The outer half of a toy robot's left shin and foot holds a wheel drive. Datum: leg's mid-plane at the floor below the knee; x outward, y back, z up.

- The inner half meets it at x 3.8 by the floor, x 0 at the knee. Four 2.6 mm screws come from inside, at (y, z) (-42.8, 9.6), (-15, 53), (10, 72) and (26.4, 29.3).
- Knee: z 91. The thigh's 6.4 mm pin reaches from x 9.3 in to x 5; its 18 mm cheek starts at x 12.9.
- A 4 x 14 steel pin at y 11, z 88, centred on x 0, carries a 5.4 mm thick rod at its middle. The inner half holds the pin's other end.
- The motor's two 1 mm leads pass up through the knee at y -6.5, close to x 0.
- Gearbox pegs, 5 mm, end at x 13.6 at y -24 and 19, z 12.
- Tyres there, 24 mm across, reach x 7.6.
- The motor ends at x 18.2, y -2.5, z 40.3. Keep off its 10 mm rear bearing and the shaft, which reaches x 21.8.
- If the robot tips, toe and heel catch it within 4°.
- Loads: 90 N down; 135 N on the steel pin.
- 100,000 a year.

Shin and foot are one ABS moulding with 1.5 mm walls, so no ankle joint can work loose. Everything inside is held by shapes along the pull: two sockets 3.2 mm deep for the gearbox pegs, and two ribs that bear on the motor's end cap on either side of its bearing.

The steel pin is pressed into a 3.95 mm hole and sits 4 mm deep. The inner half holds its other end and takes half of the 135 N, so 67.5 N spreads over 4 x 4 mm here, or 4.2 MPa. The knee bore has about 0.1 mm of play, since looseness there would show as a wobbling body.

The sole clears the floor by 2 mm, with windows for the tyres. Skids at toe and heel come down to 0.9 mm. The front one reaches 19 mm ahead of its axle and touches at 2.7°; the rear one reaches 15.5 mm behind and touches at 3.3°. A 0.8 mm lip on the rim lines up the inner half.

CAD program (CadQuery, mm):

```python
"""Left shin outer."""

import math
import cadquery as cq

KNEE_Z = 91
WALL = 1.5
RIB = 1.1
SEAM = 0.1  # each half shell stops this short of its parting
DRAFT, PIN_DRAFT, SHUT_OFF = 1.5, 0.6, 3.5
FIT = 0.1  # on the diameter of the pivots that keep the body upright
GRIP = 0.05  # by which a steel pin is larger than its hole
LAP, LIP = 0.8, (0.75, 1.4)  # the lip of the half shell: height; from and to, under the skin
BIG = (2.6, 8, 4.9, 2.05)
CORED = 7.5  # depth of a pilot hole in diameters, where the wall leaves room
SPIGOT = 1.2  # a boss enters the well of the other half
LEG_SPLAY = 0.042
SHIN_SEAM = (LEG_SPLAY * KNEE_Z, -LEG_SPLAY)
KNEE_D, KNEE_PIN, NECK_HALF = 18, 6.4, 9
KNEE_CHEEK = 12.9
ROD_AT = (11, -3)
ROD_PEG = 4
ROD_T = 5.4
SHIN_PIN = 14
CALF_ROWS = [(22, -17, 25.2, -17.8, 18.2, 3, 3), (30, -22, 26.8, -19.8, 20.8, 3, 3), (44, -22.8, 25.8, -19.8, 20.8, 3.5, 4.5), (54, -21.4, 23, -19.2, 19.3, 4, 5.5),
             (66.5, -18.4, 20.4, -16.7, 16.6, 3.5, 4), (80.5, -18.5, 20, -16.5, 16.3, 3, 3.5), (85.5, -13.5, 17, -13, 13, 3, 3)]
FOOT_ROWS = [(2, -49, 35.5, -19.6, 25.4, 6.5, 7), (3.8, -50, 36.5, -20.5, 26.4, 6.5, 7), (10.3, -49.6, 36.5, -20.3, 25.6, 5, 4.5), (19, -43, 36.3, -19.4, 22.9, 3.5, 3.5),
             (20.8, -39.8, 36.2, -19.2, 22.5, 3.5, 3.5), (27, -36, 34.5, -17.8, 20.8, 3.5, 4), (33.5, -29.5, 29.5, -15.2, 18.2, 3.5, 4), (37, -21, 23, -12.6, 15.8, 3.5, 3.5)]
INSTEP_ROWS = [(28, -31.5, 31.5, -8, 10.2, 1.6, 1.6), (34, -31, 31.2, -8, 10.2, 1.6, 1.6), (39.5, -29, 29.8, -7.8, 10, 1.6, 1.6), (42.5, -25, 27, -6.9, 9.1, 1.6, 1.6)]
ANKLE_AT, ANKLE_D, ANKLE_FACE = (-1, 35), 27, 24.5
WELT, WELT_FACE = [(-30, 7), (26, 7), (26, 17.5), (-24, 17.5)], 25.2  # the ledge along the side of the foot
KNEE_NECK = [(-11, 80), (-11, 94, 4), (-5.5, 99, 4), (5, 99, 4), (15, 92.5, 4), (15, 80)]
SKIDS = [[(-45.5, 3), (-43, 0.9), (-39, 0.9), (-37.5, 3)], [(30.5, 0.9), (34.5, 0.9), (34.5, 3), (29, 3)]]
SHIN_SCREWS = [(-42.8, 9.6), (-15, 53), (10, 72), (26.4, 29.3)]
TYRE_D = 24
WHEELS_Y, WHEELBASE = -2.5, 43
MOTOR_AT = (WHEELS_Y, 40.3)
MOTOR_X = -6.8
COVER_X = -12.1
TUB_X = 8.3
AXLE = 28
AXLE_BOSS, AXLE_SOCKET = 5, 3.2
MOTOR_BODY = 25
MOTOR_TAIL = 10


def tan(degrees):
    return math.tan(math.radians(degrees))


def box(a0, a1, b0, b1):
    return [(a0, b0), (a1, b0), (a1, b1), (a0, b1)]


def moved(outline, a, b):
    return [(p[0] + a, p[1] + b, *p[2:]) for p in outline]


def inset(outline, by):
    """An outline with every side moved inward."""
    pairs = list(zip(outline, outline[1:] + outline[:1]))
    turn = math.copysign(1, sum(p[0] * q[1] - q[0] * p[1] for p, q in pairs))
    normals = [cq.Vector(p[1] - q[1], q[0] - p[0]).normalized() * turn for p, q in pairs]
    steps = [(m + n) * (by / (1 + m.dot(n))) for m, n in zip(normals[-1:] + normals, normals)]
    return [(p[0] + s.x, p[1] + s.y, *p[2:]) for p, s in zip(outline, steps)]


def ring(outline, h, r=0):
    """An outline (y, z) as a wire at x = h. Its corners are rounded by r, or by a point's third value."""
    points = [cq.Vector(h, p[0], p[1]) for p in outline]
    corners = []
    for before, p, after, given in zip(points[-1:] + points, points, points[1:] + points[:1], outline):
        radius = given[2] if len(given) > 2 else r
        a, b = (before - p).normalized(), (after - p).normalized()
        half = math.acos(a.dot(b)) / 2
        run = radius / math.tan(half)
        corners.append([p + a * run, p + (a + b).normalized() * (radius / math.sin(half) - radius), p + b * run] if radius else [p])
    edges = []
    for corner, following in zip(corners, corners[1:] + corners[:1]):
        edges += [cq.Edge.makeThreePointArc(*corner)] if len(corner) > 1 else []
        edges.append(cq.Edge.makeLine(corner[-1], following[0]))
    return cq.Wire.assembleEdges(edges)


def slab(outline, *levels, r=0):
    """An outline lofted along x through levels (height, inset)."""
    return cq.Solid.makeLoft([ring(inset(outline, by), h, r) for h, by in levels], True)


def pad(outline, h0, h1, draft):
    """An outline extruded from h0 to h1, narrowing by the draft."""
    return slab(outline, (h0, 0), (h1, abs(h1 - h0) * tan(draft)))


def rod(at, d, h0, h1, draft=0):
    """A cylinder along x of diameter d at h0 that runs to h1, narrowing by the draft."""
    start, way = cq.Vector(h0, *at), cq.Vector(math.copysign(1, h1 - h0), 0, 0)
    long = abs(h1 - h0)
    if draft:
        return cq.Solid.makeCone(d / 2, d / 2 - long * tan(draft), long, start, way)
    return cq.Solid.makeCylinder(d / 2, long, start, way)


def turned(at, *steps):
    """A solid of revolution along x through steps (height, diameter)."""
    profile = [(steps[0][0], 0), *((h, d / 2) for h, d in steps), (steps[-1][0], 0)]
    return cq.Workplane("XY", origin=(0, *at)).polyline(profile).close().revolve(360, (0, 0, 0), (1, 0, 0)).val()


def together(shapes):
    return cq.Workplane().newObject(shapes)


def flowing(rows):
    """Rows at even steps, on curves that pass through the given ones and never overshoot them."""
    steps = [math.hypot(b[0] - a[0], max(abs(v - u) for u, v in zip(a[1:3], b[1:3]))) for a, b in zip(rows, rows[1:])]
    rates = [[(v - u) / h for u, v in zip(a, b)] for a, b, h in zip(rows, rows[1:], steps)]
    slopes = [rates[0], *([2 * p * q / (p + q) if p * q > 0 else 0 for p, q in zip(a, b)] for a, b in zip(rates, rates[1:])), rates[-1]]
    out, count = [], max(round(sum(steps) / 5), 4)
    for i in range(count + 1):
        s, k = i * sum(steps) / count, 0
        while k < len(steps) - 1 and s > steps[k]:
            s, k = s - steps[k], k + 1
        t, h = s / steps[k], steps[k]
        out.append([(1 + 2 * t) * (1 - t) ** 2 * a + t * (1 - t) ** 2 * h * p + t * t * (3 - 2 * t) * b + t * t * (t - 1) * h * q
                    for a, b, p, q in zip(rows[k], rows[k + 1], slopes[k], slopes[k + 1])])
    return out


def shrunk(grid, wall):
    """A grid of corners (along, across, height) with all its faces moved inward by the wall; the open side runs past the parting."""
    last, wide = len(grid) - 1, len(grid[0]) - 1
    faces = [[(b[j + 1] - a[j]).cross(a[j + 1] - b[j]).normalized() for j in range(wide)] for a, b in zip(grid, grid[1:])]
    out = [[] for _ in grid]
    for i, row in enumerate(grid):
        for j, p in enumerate(row):
            held = [(faces[a][b], -wall, 1) for a in (i - 1, i) for b in (j - 1, j) if 0 <= a < last and 0 <= b < wide]
            end = wall if i == 0 else -wall if i == last else None
            held += [(cq.Vector(1, 0, 0), end, 50)] if end else []
            held += [(cq.Vector(0, 0, 1), 0, 50)] if j in (0, wide) else []
            a, b, c = (sum((n * (k * n.dot(e)) for n, _, k in held), e * 0.03)
                       for e in (cq.Vector(1, 0, 0), cq.Vector(0, 1, 0), cq.Vector(0, 0, 1)))
            want = sum((n * (k * by) for n, by, k in held), cq.Vector(0, 0, 0))
            step = cq.Vector(want.dot(b.cross(c)), a.dot(want.cross(c)), a.dot(b.cross(want))) * (1 / a.dot(b.cross(c)))
            out[i].append(cq.Vector(p.x + (end or step.x), p.y + step.y, p.z + step.z if 0 < j < wide else -0.4 * wall))
    return out


def hull(rows, wall=0, flow=None, crown=(0, 0), lean=0):
    """Half of a sculpted body, with its draft: along z, across y, pulled along x.
    Rows: (along, across from, across to, lowest, highest on the pull, bevel across, bevel on the pull).
    Each row is a crease, but for those inside flow (first row, last row).
    wall: the room inside; crown: sag of bevels and top; lean: of the sides."""
    first, last = flow or (0, 0)
    between = flowing(rows[first:last + 1]) if flow else rows[:1]
    rows = rows[:first] + between + rows[last + 1:]
    runs = [(k, k + 1) for k in range(len(rows) - 1) if not first <= k < first + len(between) - 1] + [(first, first + len(between) - 1)] * bool(flow)
    grid = []
    for s, u0, u1, _, high, a, b in rows:
        top = abs(high - SHIN_SEAM[0] - SHIN_SEAM[1] * s) - SEAM
        b = min(b, top - 2)
        off = tan(2 * DRAFT) * (top - b) + lean
        corners = [(u0, 0), (u0 + off, top - b), (u0 + off + a, top), (u1 - off - a, top), (u1 - off, top - b), (u1, 0)]
        grid.append([cq.Vector(s, u, h) for u, h in corners])
    grid = shrunk(grid, wall) if wall else grid
    middle, half = (rows[0][0] + rows[-1][0]) / 2, (rows[-1][0] - rows[0][0]) / 2

    def placed(p):
        s = p.x + (middle - p.x) / half * tan(DRAFT) * p.z
        return cq.Vector(SHIN_SEAM[0] + SHIN_SEAM[1] * s + SEAM + p.z, p.y, s)

    def section(row):
        pulls = [(p + q) * 0.5 + cq.Vector(0, p.z - q.z, q.y - p.y) * (2 * sag) for p, q, sag in zip(row[1:], row[2:], (crown[0], crown[1], crown[0]))]
        sides = [cq.Vector((p.x + q.x) / 2, p.y + way * tan(2 * DRAFT) * (q.z - p.z) / 2, (p.z + q.z) / 2)
                 for p, q, way in ((row[0], row[1], 1), (row[5], row[4], -1))]
        return cq.Wire.assembleEdges([cq.Edge.makeBezier([placed(p), placed(m), placed(q)])
                                      for p, m, q in zip(row, [sides[0], *pulls, sides[1]], row[1:])])

    wires = [section(row) for row in grid]
    faces = []
    for a, b in runs:
        skin = cq.Solid.makeLoft(wires[a:b + 1], b == a + 1)
        faces += [face for face in skin.Faces() if face.geomType() != "PLANE"]  # the skin without its flat ends
    chords = [cq.Edge.makeLine(placed(row[0]), placed(row[-1])) for row in (grid[0], grid[-1])]
    base, normal = placed(grid[0][0]), cq.Vector(1, 0, -SHIN_SEAM[1]).normalized()
    rim = [edge for face in faces for edge in face.Edges() if abs((edge.positionAt(0.5) - base).dot(normal)) < 1e-3]
    for edges in ([*wires[0].Edges(), chords[0]], [*wires[-1].Edges(), chords[1]], rim + chords):
        faces.append(cq.Face.makeFromWires(cq.Wire.assembleEdges(edges)))
    return cq.Solid.makeSolid(cq.Shell.makeShell(faces))


def lap():
    """The lip that stands on the rim of the half shell, left off at the knee."""
    parting = cq.Face.makePlane(400, 400, cq.Vector(SHIN_SEAM[0], 0, 0), cq.Vector(1, 0, -SHIN_SEAM[1]))
    outer, inner = (max(parting.intersect(shin_body(wall).val()).clean().Faces(), key=lambda face: face.Area()).outerWire() for wall in LIP)
    face = cq.Face.makeFromWires(outer, [inner]).moved(cq.Location(cq.Vector(0.4, 0, 0)))
    band = cq.Solid.extrudeLinear(face, cq.Vector(-(0.4 + LAP), 0, 0))
    gap = cq.Workplane(origin=(0, 0, KNEE_Z - 9)).box(18, 50, 110 - (KNEE_Z - 9), centered=(True, True, False))
    return cq.Workplane(obj=band).cut(gap)


def pilot(at, screw, h0, h1):
    """The hole in which a tapping screw cuts its thread."""
    return rod(at, screw[3] + 0.1, h0, h1, PIN_DRAFT)


def screwed(spots, screw):
    """Bosses, spigots and holes for the half shell that takes the threads of the screws."""
    d, length, _, bore = screw
    bosses, spigots, holes = [], [], []
    for at in spots:
        level = SHIN_SEAM[0] + SHIN_SEAM[1] * at[1]
        face, seat = level - SPIGOT, level - (SPIGOT + WALL)
        boss = rod(at, 2 * d + 0.6, level - 2, level + 40, -PIN_DRAFT)
        bosses.append(boss.cut(pilot(at, screw, face - 1, face + CORED * bore)))
        spigots.append(turned(at, (level + 1, 2 * d + 0.1), (face + 0.3, 2 * d), (face, 2 * d - 0.6)))
        holes.append(pilot(at, screw, face - 1, seat + length + 0.8))
    return bosses, spigots, holes


WHEEL_AT = [(WHEELS_Y + way * WHEELBASE / 2, TYRE_D / 2) for way in (-1, 1)]
AXLE_X = COVER_X - 3.6
AXLE_END = AXLE_X + AXLE + 1.3


def shin_body(wall):
    root = KNEE_CHEEK - (0.4 + wall)
    face, neck = ANKLE_FACE - wall, NECK_HALF - wall
    knee = cq.Workplane(obj=slab(KNEE_NECK, (-(2 + wall), wall), (neck, wall + 0.25))).cut(parting_side(1 if wall else 0))
    return (
        cq.Workplane(obj=hull(CALF_ROWS, wall, flow=(1, 5), crown=(0.06, 0), lean=0.8))
        .union(together([hull(FOOT_ROWS, wall, flow=(4, 7), crown=(0.12, 0), lean=1.8)]))
        .union(together([hull(INSTEP_ROWS, wall)]))
        .union(together([turned(ANKLE_AT, (12, ANKLE_D + 0.5 - 2 * wall), (face - 1.6, ANKLE_D - 2 * wall), (face, ANKLE_D - 3.6 - 2 * wall))]))
        .union(knee)
        .cut(together([rod((0, KNEE_Z), KNEE_D + 0.8 + 2 * wall, root, 25, -1)]))  # room for the thigh's cheek
    )


def parting_side(beyond):
    """All that lies on the inner side of the shin's seam, from the rim of the other half on."""
    outline = [(SHIN_SEAM[0] + SHIN_SEAM[1] * z - (x + beyond - SEAM), z) for x, z in box(0, 40, 0, 120)]
    return cq.Workplane("XZ").polyline(outline).close().extrude(60, both=True)


def make_left_shin_outer():
    peg, slot = (ROD_AT[0], KNEE_Z + ROD_AT[1]), ROD_T / 2 + 0.3
    bosses, spigots, holes = screwed(SHIN_SCREWS, BIG)
    mouth = AXLE_END - AXLE_SOCKET
    bosses += [rod(at, AXLE_BOSS + 2.6, mouth, 30, -0.6) for at in WHEEL_AT]  # sockets for the gearbox
    bosses += [rod((0, KNEE_Z), KNEE_PIN + 2.8, 5.5, 12, -PIN_DRAFT), rod(peg, ROD_PEG + 2 * WALL, slot - 0.5, 12, -0.6)]
    holes += [turned(at, (mouth - 0.1, AXLE_BOSS + 0.8), (mouth + 0.3, AXLE_BOSS + 0.2), (AXLE_END, AXLE_BOSS + 0.15)) for at in WHEEL_AT]
    holes += [turned((0, KNEE_Z), (0, KNEE_PIN + FIT - 0.19), (12, KNEE_PIN + FIT + 0.12)), rod(peg, ROD_PEG - GRIP, 0, SHIN_PIN / 2)]
    # two ribs bear on the motor's end cap, clear of its bearing and shaft
    bosses += [pad(moved(box(way * (MOTOR_TAIL / 2 + 0.6), way * (MOTOR_TAIL / 2 + 0.6 + RIB), -3, 3), *MOTOR_AT), MOTOR_X + MOTOR_BODY + 0.1, 30, -PIN_DRAFT)
               for way in (-1, 1)]
    holes += [rod(at, AXLE_BOSS - 1.6, AXLE_END - 1, 22, 0.6) for at in WHEEL_AT]
    # windows in the sole for the tyre
    holes += [pad(box(y - 10.2, y + 10.2, 0, 5.2), SHIN_SEAM[0] - 2, TUB_X, SHUT_OFF) for y, _ in WHEEL_AT]
    holes += [pad(box(y0, y1, KNEE_Z + z, KNEE_Z + 10), -2, slot, 1) for y0, y1, z in ((3.8, 15.6, -7.6), (-9.5, -3.5, 3))]  # for rod and leads

    room = shin_body(WALL).cut(together(bosses))
    welt = slab(WELT, (WELT_FACE - 4, -0.1), (WELT_FACE - 0.4, 0), (WELT_FACE, 0.4), r=1)
    sole = cq.Workplane().box(40, 120, 2.5, centered=(True, True, False)).cut(parting_side(0))
    skids = [cq.Workplane(obj=pad(skid, SHIN_SEAM[0] - 1, SHIN_SEAM[0] + 6, DRAFT)).intersect(sole).val() for skid in SKIDS]
    ankle = turned(ANKLE_AT, (ANKLE_FACE - 0.5, 18), (ANKLE_FACE + 0.5, 16))
    return (
        shin_body(0)
        .union(lap())
        .union(together([welt]))
        .cut(room)
        .union(together(skids))
        .union(together([*spigots, ankle]))
        .cut(together(holes))
    )


result = make_left_shin_outer()
```
